10,000 a year: the swinging jaw of an air gripper, two per unit, one design for both sides.

Origin on the pivot axis, x outward, y toward the tip, jaw closed. It turns 90° outward on a 4 mm hardened pin, in a slot 5.56 mm wide. A roller, 4.95 mm in diameter and 5.5 mm long, drives it. The roller travels along the line x = −6.2, from y −5.5 (just past closed) through −5.2 (closed) to +7.4 (open). It presses with up to 391 N opening and 329 N closing, both worst near full opening.

The opposite jaw is a mirror image, in the same plane, with its pivot 27 mm away. Fingers bolt to the side with two M4 screws at (2, 20.5) and (2, 29.5), parallel to the pivot, and a 2 mm dowel at (0.5, 25).

At rest the jaw must survive 100 N along y, 2 N m about the pivot and 4 N m sideways. Keep within x 7.5 and y 40. Expect dust and knocks.

The roller's line calls for a straight slot aimed at the pivot, 40° below level when closed. It is 5 mm wide, open at the rim, and its blind end stops 1.5 mm short of the pivot bore.

The root is a round lobe of 12.5 mm radius. It reaches well past the roller's farthest point, 9.65 mm out, and stays 1 mm short of the centre line, so the two jaws clear each other.

Closing loads the 3 mm heel under the slot: 329 × (9.65 − 6.05) / (5.5 × 3² / 6) = 144 MPa. The bar is 9 × 5.5 mm and sees about 159 MPa beside an M4 thread under 4 N m.

Those stresses are modest, but the roller's line contact needs a hard surface, so the jaw is hardened 420 stainless. At 10,000 a year, metal injection moulding forms lobe, bar and slot in one shot. Threads and bores are machined. The flanks are ground to 5.5 mm, so that they, not the 4.05 mm bore, take sideways moments.

The part in CadQuery (millimetres):

```python
"""Jaw."""

import math

import cadquery as cq

M4 = (4, 0.7)
EDGE = 0.3
BREAK = 0.2
PIVOT_D = 4
JAW_T, JAW_W, JAW_L = 5.5, 9, 34.5
JAW_BORE = PIVOT_D + 0.05
HUB_R, LOBE_R, ROOT_R = 6.5, 12.5, 0.6
FINGER_X, FINGER_END, FINGER_PITCH = HUB_R - JAW_W / 2, 5, 9
FINGER_THREADS = [(FINGER_X, JAW_L - FINGER_END - k * FINGER_PITCH) for k in (0, 1)]
FINGER_DOWEL_D, FINGER_DOWEL_SHIFT = 2, 1.5
FINGER_DOWEL = (FINGER_X - FINGER_DOWEL_SHIFT, JAW_L - FINGER_END - FINGER_PITCH / 2)
CAM_ANGLE, CAM_ARM, CAM_W = 40, 6.2, 5  # the slot's slope when closed, pivot to the roller's track, width
CAM_START, HEEL, HEEL_R = CAM_ARM - 0.15, 3, 1


def cam(x, y):
    """A point in the slot's frame: x runs out along the slot, y toward the heel."""
    a = math.radians(180 + CAM_ANGLE)
    return (x * math.cos(a) - y * math.sin(a), x * math.sin(a) + y * math.cos(a))


def on_rim(r, y):
    """Where a line along the slot, y from its middle, leaves the circle of radius r."""
    return cam(math.sqrt(r**2 - y**2), y)


def upright_edges(body, corners):
    return body.edges("|Z").filter(
        lambda e: any(math.hypot(e.Center().x - x, e.Center().y - y) < 1e-3 for x, y in corners)
    )


def jaw_body(slot=CAM_W):
    """Bar, hub and lobe. The cam slot is open at the rim; its lower wall is the heel."""
    inner = HUB_R - JAW_W
    heel = CAM_W / 2 + HEEL
    root = (inner, math.sqrt(LOBE_R**2 - inner**2))
    mouth = [on_rim(LOBE_R, -slot / 2), on_rim(LOBE_R, slot / 2)]
    heel_tip, heel_root = on_rim(LOBE_R, heel), on_rim(HUB_R, heel)
    body = (
        cq.Workplane("XY", origin=(0, 0, -JAW_T / 2))
        .moveTo(HUB_R, 0)
        .lineTo(HUB_R, JAW_L)
        .lineTo(inner, JAW_L)
        .lineTo(*root)
        .threePointArc((-LOBE_R, 0), mouth[0])
        .lineTo(*cam(CAM_START, -slot / 2))
        .threePointArc(cam(CAM_START - slot / 2, 0), cam(CAM_START, slot / 2))
        .lineTo(*mouth[1])
        .threePointArc(on_rim(LOBE_R, (slot / 2 + heel) / 2), heel_tip)
        .lineTo(*heel_root)
        .threePointArc(cam(0, HUB_R), (HUB_R, 0))
        .close()
        .extrude(JAW_T)
    )
    for corners, radius in (([heel_tip, heel_root], HEEL_R), ([*mouth, root], ROOT_R)):
        body = upright_edges(body, corners).fillet(radius)
    return upright_edges(body, [(inner, JAW_L), (HUB_R, JAW_L)]).chamfer(EDGE)


mouths = [(M4[0], BREAK, FINGER_THREADS), (FINGER_DOWEL_D, EDGE, [FINGER_DOWEL]),
          (JAW_BORE, EDGE, [(0, 0)])]  # the pivot's lead-ins also hold its grease
jaw = jaw_body().faces("|Z").edges().chamfer(EDGE)
for d, mouth, places in mouths:
    jaw = jaw.faces(">Z").workplane(origin=(0, 0, 0)).pushPoints(places).hole(d)
    jaw = (
        jaw.edges("%CIRCLE")
        .filter(lambda e: e.IsClosed() and abs(e.radius() - d / 2) < 1e-3)
        .chamfer(mouth)
    )

result = jaw
```
